Design the sheet from which we stack the core of a small three-phase motor. One motor needs a core 9.1 mm high; at 20,000 motors a year that comes to 182 m of stacked core.

All sizes are from the motor axis. The core is bonded on a boss of 12.96 mm diameter with a flat 5.98 mm off the axis, which takes 0.67 N m. Around it turn twenty magnets whose inner faces lie on a 35.6 mm circle, at up to 3,870 rpm. The core carries 18 coils, each of 32 turns of wire 0.34 mm over the enamel, wound in place. Resin 0.15 mm thick will line the slots first. A terminal block has two 1.3 mm pegs that enter the winding spaces at radius 14.4 mm, 60° and 120° from the flat's direction, on the same side. The core must reach the winder in one piece.

Ten pole pairs at 3,870 rpm cycle the field at 645 Hz, so thin, low-loss sheet pays: M270-35A, 0.35 mm thick, 26 to a core. That is 520,000 sheets a year, a clear case for a progressive die.

The outside is 35 mm, for a 0.3 mm air gap. Eighteen teeth, 2 mm wide, stand on a yoke 2.7 mm deep. The slots run from radius 9.2 to 16.6 mm, which gives two layers of 16 turns their room. One slot lies in line with the flat, so slots also fall at 60° and 120° for the pegs. The slot mouths are 1.5 mm wide, 1.2 mm after the resin, and pass the wire easily.

Six half-sheared pegs, 1 mm across and 0.2 mm high, sit in the yoke. The die presses each sheet onto the last by them, so no loose sheets are handled. With pegs on every sheet, though, each core would also lock to the one before it, and nothing would part them at 9.1 mm. So one sheet in 26, the first of each core, has six 0.99 mm holes right through in place of the pegs, in which the next sheet's pegs still grip. The same die makes both sheets: the punches for these holes cut only on every 26th stroke. The program builds both, and its result is the sheet with pegs, 25 of the 26; the other is `first_sheet`. The 13 mm bore and its flat at 6 mm leave 0.02 mm for the bond.

The part in CadQuery (millimetres):

```python
"""Stator lamination, and the first sheet of each core."""

import math
import cadquery as cq

SLOTS = 18
STATOR_D = 35
STATOR_BORE = 13
STATOR_FLAT = 6
LAMINATION_T = 0.35
YOKE_R, SHOE_R, TOOTH_W, SLOT_GAP = 9.2, 16.6, 2, 1.5
LOCKS, LOCK_R, LOCK_D, LOCK_H, LOCK_GRIP = 6, 7.8, 1, 0.2, 0.01     # half-sheared pegs, by which the die stacks the sheets


def polar(radius, angle):
    return radius * math.cos(math.radians(angle)), radius * math.sin(math.radians(angle))


def flatted(d, flat):
    """A round outline with a flat on +x."""
    y = math.sqrt((d / 2) ** 2 - flat ** 2)
    return (
        cq.Workplane("XY")
        .moveTo(flat, -y)
        .lineTo(flat, y)
        .threePointArc((-d / 2, 0), (flat, -y))
        .close()
    )


def stator_slot(lining=0):
    """One slot, about +x, open to beyond the stator's rim."""
    inner, outer = YOKE_R + lining, SHOE_R - lining
    # the slot's sides run parallel to the middles of the teeth
    inner_angle, outer_angle = (
        180 / SLOTS - math.degrees(math.asin((TOOTH_W / 2 + lining) / r)) for r in (inner, outer)
    )
    return (
        cq.Workplane("XY")
        .moveTo(*polar(inner, -inner_angle))
        .lineTo(*polar(outer, -outer_angle))
        .threePointArc((outer, 0), polar(outer, outer_angle))
        .lineTo(*polar(inner, inner_angle))
        .threePointArc((inner, 0), polar(inner, -inner_angle))
        .close()
        .extrude(LAMINATION_T)
        .edges("|Z")
        .fillet(0.4 - lining)
        .moveTo(STATOR_D / 2, 0)
        .rect(3, SLOT_GAP - 2 * lining)
        .extrude(LAMINATION_T)
    )


slot = stator_slot().val()
blank = (
    cq.Workplane("XY")
    .circle(STATOR_D / 2)
    .extrude(LAMINATION_T)
    .cut(flatted(STATOR_BORE, STATOR_FLAT).extrude(LAMINATION_T))
    .polarArray(0, 0, 360, SLOTS)
    .eachpoint(lambda loc: slot.moved(loc), combine="cut")
)

lamination = (
    blank
    .polarArray(LOCK_R, 180 / LOCKS, 360, LOCKS)
    .circle(LOCK_D / 2)
    .extrude(LAMINATION_T + LOCK_H)
    .polarArray(LOCK_R, 180 / LOCKS, 360, LOCKS)
    .circle((LOCK_D - LOCK_GRIP) / 2)
    .cutBlind(LOCK_H)
)

# holes in place of the pegs, so that it doesn't lock to the core before
first_sheet = (
    blank
    .polarArray(LOCK_R, 180 / LOCKS, 360, LOCKS)
    .circle((LOCK_D - LOCK_GRIP) / 2)
    .cutBlind(LAMINATION_T)
)

result = lamination        # 25 sheets in 26; the other is first_sheet
```
